This handle lies flush in a module's front, springs out when pressed, unlocks the module and then pulls it out with up to 100 N. 50,000 a year; V-0; 45 °C.

From the pin axis at mid-width (x right, y back, z up):
- Recess 78 wide, up to z 25, back to y 5.5. A sill 53.4 wide fills its middle up to z 11.7. The front face may reach y −3.5.
- A 2.5 mm pin enters from each side, to the sill.
- Catch at x −26.8, z 19.7, mouth at y 2.4: its jaws grip a head 3.6 wide and 2 long behind a 2 mm neck, ending at y 7.1.
- Lock pawl in a 3 mm slot at x 30.25. Touch it at 30° open with a 1.4 mm radius centred at y 7.6, z 5.3; lift it until 70°.
- Stop at 70° on ledges beside the sill: underside z 3.75, front y 1.6.
- Torsion spring on the left pin: coil 4.3 across, 4.5 wide, x −32. One leg runs 7 mm up the handle at y −1.9, the other leans on the recess's floor.

The pull, the snap head and the pawl's lifter all want a stiff, hard-wearing plastic, so the handle is one moulding in PBT-GF30 V0.

It is an arch: a bar 9.6 mm high on two legs that straddle the sill. The bar is cored from behind to a 2 mm skin (1.7 mm behind the label's recess) with 1.8 mm rims, and seven zigzag ribs brace it. A 100 N pull at 70° bends it by 1650 N·mm over 66 mm between leg centres: about 70 MPa, half its strength.

The peg for the catch stands behind the bar's left end. A heel 2.5 mm thick, 9.3 mm from the pin to the centre of its rounded end, runs in the pawl's slot and lifts the nose as the handle swings. A toe across each knuckle meets its ledge at 70°, so the stop is shared by both legs.

The pin holes are 2.7 mm and widen outwards for their side cores. A 5 mm wide pocket in the left leg houses the spring.

The part in CadQuery (millimetres):

```python
"""Handle, shut. x, y and z run as in the brief, but the pin axis lies at y 4, z 3.8."""

import cadquery as cq
from math import cos, radians, sin, sqrt, tan

DRAFT, RIB_DRAFT, WALL, PLAY = 1, 0.6, 2, 0.25
SIDES = (-1, 1)


def polar(r, angle, about=(0, 0)):
    return about[0] + r * cos(radians(angle)), about[1] + r * sin(radians(angle))


BEZEL_H = 132
BEZEL_D = 15
CHEEK_Y = 0.5
RECESS_D = 9.5
SWING = 70
PIVOT_Y = 4
PIVOT_Z = 3.8
PIN_D = 2.5
PIN_PLAY = 0.2
KNUCKLE_R = PIVOT_Y - CHEEK_Y
HANDLE_W, HANDLE_TOP, HANDLE_BACK, BAR_Z, LEG_X, HOLLOW_Z = 77.2, 26.6, 4.8, 17, 27.3, 8.6
LABEL_W, LABEL_H, LABEL_Z, LIP_W, LIP_H = 34, 5.8, 21.6, 12, 0.6
PEG_X, PEG_Z, PEG_H, PEG_W, PEG_END, HEAD_W, HEAD_L = -26.8, 23.2, 2.4, 2, 11.1, 3.6, 2
BRACES, BRACE_PITCH, BRACE_L, BRACE_T = 7, 7, 9.4, 1.2  # ribs in the bar
HEEL_X, HEEL_T, HEEL_L, HEEL_RISE, HEEL_R, HEEL_ROOT = 30.25, 2.5, 9.3, 5, 1.4, 2.5  # the heel lifts the pawl
TOE_L = 4
TOE_UP = KNUCKLE_R + PLAY
COIL_X = -32
COIL_R = 1.9
COIL_WIRE = 0.5
COIL_POCKET = 5
COIL_LEG = 7
COIL_LIP = PIVOT_Y - 0.6


def facing(y, x=0, z=0, way=-1):
    """An upright sketch plane at depth y that looks to the front (way -1) or to the rear."""
    return cq.Plane(origin=(x, y, z), xDir=(-way, 0, 0), normal=(0, way, 0))


def block(x, z, w, h, y0, y1, taper=0):
    """A moulded block or pocket from y0 to y1, which narrows that way if it is given a taper."""
    return cq.Workplane(facing(y0, x, z, 1 if y1 > y0 else -1)).rect(w, h).extrude(abs(y1 - y0), taper=taper)


def across(x):
    return cq.Workplane("YZ", origin=(x, 0, 0))


x0, x1, rim = LEG_X, HANDLE_W / 2, 1.8


def arch(inset, low):
    return [
        (-x1 + inset, low),
        (-x0 - inset, low),
        (-x0 - inset, BAR_Z + inset),
        (x0 + inset, BAR_Z + inset),
        (x0 + inset, low),
        (x1 - inset, low),
        (x1 - inset, HANDLE_TOP - inset),
        (-x1 + inset, HANDLE_TOP - inset),
    ]


def drafted_arch(depth, way):
    """Half of the handle's body, which narrows away from the pivot's plane."""
    return (
        cq.Workplane(facing(PIVOT_Y, way=way))
        .polyline(arch(0, -1)).close()
        .workplane(offset=depth)
        .polyline(arch(depth * tan(radians(DRAFT)), -1)).close()
        .loft(ruled=True)
    )


hollow = (
    cq.Workplane(facing(HANDLE_BACK))
    .polyline(arch(rim, HOLLOW_Z)).close()
    .extrude(HANDLE_BACK - CHEEK_Y - WALL)
    .edges("not >Y").fillet(0.5)
)

side_view = (
    cq.Workplane("YZ")
    .moveTo(CHEEK_Y, PIVOT_Z)
    .lineTo(CHEEK_Y, BEZEL_H)
    .lineTo(HANDLE_BACK, BEZEL_H)
    .lineTo(HANDLE_BACK, PIVOT_Z + sqrt(KNUCKLE_R**2 - (HANDLE_BACK - PIVOT_Y) ** 2))
    .threePointArc((PIVOT_Y, PIVOT_Z - KNUCKLE_R), (CHEEK_Y, PIVOT_Z))
    .close()
    .extrude(HANDLE_W, both=True)
)

handle = (
    drafted_arch(KNUCKLE_R, -1)
    .faces("<Y").edges("<X or >X or >Z").chamfer(0.8)
    .union(drafted_arch(KNUCKLE_R + 1, 1))
    .intersect(side_view)
    .cut(hollow)
)

for k in range(BRACES):
    brace = (
        cq.Workplane(facing(HANDLE_BACK, 0, (BAR_Z + HANDLE_TOP) / 2))
        .transformed(rotate=(0, 0, 45 * (-1) ** k), offset=((k - BRACES // 2) * BRACE_PITCH, 0, 0))
        .rect(BRACE_L, BRACE_T)
        .extrude(HANDLE_BACK - CHEEK_Y - WALL)
    )
    handle = handle.union(brace)

label = block(0, LABEL_Z, LABEL_W, LABEL_H, CHEEK_Y, CHEEK_Y + 0.3).edges("|Y").fillet(1.4)
head = [(PEG_X + side * w / 2, y) for side in SIDES for w, y in [(HEAD_W, PEG_END - HEAD_L), (HEAD_W, PEG_END - 1), (PEG_W, PEG_END)][::side]]
handle = (
    handle.cut(label)
    .union(block(x1 - LIP_W / 2 - 0.2, HANDLE_TOP, LIP_W, 2 * LIP_H, HANDLE_BACK, HANDLE_BACK - 1.6))
    .union(block(PEG_X, PEG_Z + 0.3, HEAD_W + 0.4, PEG_H + 1, CHEEK_Y + WALL, HANDLE_BACK))
    .union(block(PEG_X, PEG_Z, PEG_W, PEG_H, HANDLE_BACK, PEG_END - HEAD_L))
    .union(cq.Workplane("XY", origin=(0, 0, PEG_Z)).polyline(head).close().extrude(PEG_H / 2, both=True))
)

tip = polar(HEEL_L, HEEL_RISE, (PIVOT_Y, PIVOT_Z))
heel = (
    across(HEEL_X)
    .moveTo(PIVOT_Y, PIVOT_Z - HEEL_R)
    .lineTo(*polar(HEEL_R, HEEL_RISE - 90, tip))
    .threePointArc(polar(HEEL_R, HEEL_RISE, tip), polar(HEEL_R, 88, tip))
    .lineTo(PIVOT_Y, PIVOT_Z + HEEL_ROOT)
    .close()
    .extrude(HEEL_T, both=True)
    .intersect(block(HEEL_X, PIVOT_Z, HEEL_T, HEEL_L, PIVOT_Y, BEZEL_D, taper=RIB_DRAFT))
)
handle = handle.union(heel)

toe = (
    cq.Sketch()
    .polygon([(0, 0), (KNUCKLE_R - 0.2, -1), (TOE_L, TOE_UP), (0, TOE_UP), (-1.2, KNUCKLE_R - 0.3), (0, 0)])
    .vertices(">X").fillet(0.6)
)
for side in SIDES:
    plane = cq.Plane(origin=(side * (x0 + x1) / 2, PIVOT_Y, PIVOT_Z), xDir=(0, *polar(1, -SWING)), normal=(1, 0, 0))
    handle = handle.union(cq.Workplane(plane).placeSketch(toe).extrude((x1 - x0) / 2 - 0.1, both=True))

# the spring's pocket
front, top = PIVOT_Y - COIL_R - COIL_WIRE / 2, PIVOT_Z + COIL_LEG + 1
coil = across(COIL_X).moveTo(PIVOT_Y, PIVOT_Z).circle(COIL_R + COIL_WIRE).extrude(COIL_POCKET / 2, both=True)
coil_legs = (
    across(COIL_X)
    .polyline([(front, PIVOT_Z), (COIL_LIP, PIVOT_Z), (COIL_LIP, -1), (RECESS_D, -1), (RECESS_D, top + 0.2), (front, top)])
    .close()
    .extrude(COIL_POCKET / 2, both=True)
)
handle = handle.cut(coil).cut(coil_legs)

for side in SIDES:
    pin_hole = cq.Solid.makeCone(
        (PIN_D + PIN_PLAY) / 2,
        (PIN_D + PIN_PLAY) / 2 + 0.11,
        x1 - x0,
        pnt=cq.Vector(side * x0, PIVOT_Y, PIVOT_Z),
        dir=cq.Vector(side, 0, 0),
    )
    handle = handle.cut(cq.Workplane(obj=pin_hole))

result = handle
```
